Needed: the soft strip that presses plastic film on a heated ribbon in a bag sealer, 60,000 a year. Datum: underside of the metal bar that holds it.

- Holder: 198 mm long, with a T-slot open at both ends. The mouth is 10 mm wide between ledges 1.4 mm thick; above them the slot is 13.2 mm wide and 3.4 mm high, with a radius of 0.4 mm in its corners.
- The strip must go in by hand from one end, without glue, and not rattle or drop.
- Its face lies 2.3 mm below the datum, set by the hinge.
- Bags are up to 200 mm wide.
- The ribbon is 2 mm wide, and the strip can land up to 2.7 mm to one side of it.
- Load: up to 92 N.
- The film side reaches about 180 °C for a moment, behind a thin film.

Silicone stays elastic at 180 °C, and a strip of one section can be extruded and cut. The length is 204 mm, which covers a 200 mm bag with 2 mm to spare at each end. Its last 3 mm at each end have no metal behind them.

The neck fills the mouth with 0.15 mm of play on each side, so it is 9.7 mm wide. Less its 0.4 mm corners, the face is flat for 4.45 mm either side of the middle. The ribbon's edge lies 1 mm from its own middle, so the strip may land 3.45 mm off; 2.7 mm is expected.

A solid T-head that filled the slot would be hard to slide in. Instead two lips, 1 mm thick, reach out over the ledges. They droop so that their tips, when free, would lie 0.15 mm below the top of the ledges. The tips end 0.15 mm from the slot's sides, where its corner radius stands 0.09 mm above the ledge, so they are bent up by 0.24 mm in all, which keeps the strip up against the slot's roof without glue. The pressing load goes straight through the neck into that roof, not through the lips.

The model, in OpenSCAD:

```openscad
// Pressure pad. Z points up, and Z = 0 lies 18.2 mm above the underside of the platen, the metal bar that holds the pad.

$fn = 96;

PLATEN_FLOOR = -12;
PLATEN_BOTTOM = -18.2;
CHANNEL_W = 16;
PLATEN_T = 1.4;
PAD_W = 10;
PAD_L = 204;
PAD_FACE = -20.5;
PAD_PLAY = 0.15;
PAD_LIP = 1;
PAD_DROOP = 0.15;

// It slides into the platen with play. Two thin lips droop on the platen's ledges and keep it up against the roof.
// Each corner is [x, y, fillet radius].
function pad_section() =
    let (
        tip = CHANNEL_W / 2 - PLATEN_T - PAD_PLAY,
        neck = PAD_W / 2 - PAD_PLAY,
        ledge = PLATEN_BOTTOM + PLATEN_T,
        root = ledge + 0.4,
        edge = ledge - PAD_DROOP
    )
    [
        [neck, PLATEN_FLOOR - PLATEN_T, 0.4],
        [neck, root + PAD_LIP, 0.2],
        [tip, edge + PAD_LIP, 0.3],
        [tip, edge, 0],
        [neck, root, 0.2],
        [neck, PAD_FACE, 0.4]
    ];

function unit(v) = v / norm(v);

// Points of the arc that rounds corner p, between its neighbours a and b
function fillet(a, p, b, r) =
    r == 0 ? [p] :
    let (
        u = unit(a - p),
        v = unit(b - p),
        half_angle = acos(u * v) / 2,
        centre = p + unit(u + v) * r / sin(half_angle),
        start = p + u * r / tan(half_angle) - centre,
        end = p + v * r / tan(half_angle) - centre,
        sweep = 180 - 2 * half_angle,
        steps = ceil($fn * sweep / 360)
    )
    [for (i = [0:steps])
        centre + (start * sin(sweep * (1 - i / steps)) + end * sin(sweep * i / steps)) / sin(sweep)];

module rounded_polygon(corners) {
    n = len(corners);
    points = [for (c = corners) [c[0], c[1]]];
    polygon([
        for (i = [0:n - 1])
            each fillet(points[(i + n - 1) % n], points[i], points[(i + 1) % n], corners[i][2])
    ]);
}

module pad() {
    half = pad_section();
    mirrored = [for (i = [len(half) - 1:-1:0]) [-half[i][0], half[i][1], half[i][2]]];
    rotate([90, 0, 90])
        linear_extrude(height = PAD_L, center = true)
            rounded_polygon(concat(half, mirrored));
}

pad();
```
